- Closes the connector box at the back of a robot's base and carries everything that plugs in there.
- Box: an opening 164 x 88 mm. From its centre, M5 threads lie at (±89, ±53) and (±30, ±53) mm. A 1 mm rubber gasket goes between.
- Outside: two upright heavy-duty sockets, each needing a 35 x 62 mm cut-out and four M4 screws on 32 x 83 mm. Their locking levers are 57 mm wide.
- Inside: a battery board, 52 x 76 mm, on four M3 standoffs at 43 x 67 mm. It must pass the opening.
- Wires fill the space behind the sockets, so everything must be tightened from one side.
- Socket housings and plate must share one earth.
- IP54, welding shop; 300 a year.

A flat plate does all of this, so it is laser-cut from 6 mm S235 and then drilled and tapped. The thickness gives an M4 thread over eight turns, so sockets and standoffs need no nuts behind.

The outline, 192 x 120 mm, runs 7 mm past the outer screw centres. Eight screws keep the gasket pressed, with gaps of about 60 mm along the long edges.

Width is the tight direction. The sockets stand at −58 and +4 mm from the centre, a pitch of 62 mm, which leaves 5 mm between their levers. The board is centred at +52 mm. It clears the second cut-out by 4.5 mm and the edge of the opening by 4 mm.

Zinc plating protects the steel and still conducts, so the earth terminals can bond to it. Paint would insulate them.

The model, in CadQuery:

```python
"""Connector plate."""

import cadquery as cq


def grid(width, height, u=0, v=0):
    return [(u + a * width / 2, v + b * height / 2) for a, b in ((1, 1), (-1, 1), (-1, -1), (1, -1))]


CLEAR = {3: 3.4, 4: 4.5, 5: 5.5, 6: 6.6, 8: 9, 10: 11, 12: 13.5, 14: 15.5, 16: 18}
PANEL_W, PANEL_H, PANEL_T = 192, 120, 6
PANEL_SPOTS = grid(178, 106) + grid(60, 106)
SOCKET_SPOTS, SOCKET_CUT, SOCKET_SCREWS = [(-58, 0), (4, 0)], (35, 62), (32, 83)  # heavy-duty housing, size 10B
BOARD_W = 52
BOARD_H = 76
BOARD_AT = (52, 0)
BOARD_SPOTS = grid(BOARD_W - 9, BOARD_H - 9, *BOARD_AT)


def socket_screw_spots():
    return [spot for u, v in SOCKET_SPOTS for spot in grid(*SOCKET_SCREWS, u, v)]


windows = (
    cq.Workplane("XY")
    .pushPoints(SOCKET_SPOTS)
    .box(*SOCKET_CUT, PANEL_T, centered=(True, True, False))
    .edges("|Z")
    .fillet(3)
)

panel = (
    cq.Workplane("XY")
    .box(PANEL_W, PANEL_H, PANEL_T, centered=(True, True, False))
    .edges("|Z")
    .fillet(6)
    .cut(windows)
    .faces(">Z")
    .workplane(origin=(0, 0, 0))
    .pushPoints(PANEL_SPOTS)
    .hole(CLEAR[5])
    .pushPoints(socket_screw_spots())
    .hole(4)
    .pushPoints(BOARD_SPOTS)
    .hole(3)
)

result = panel
```
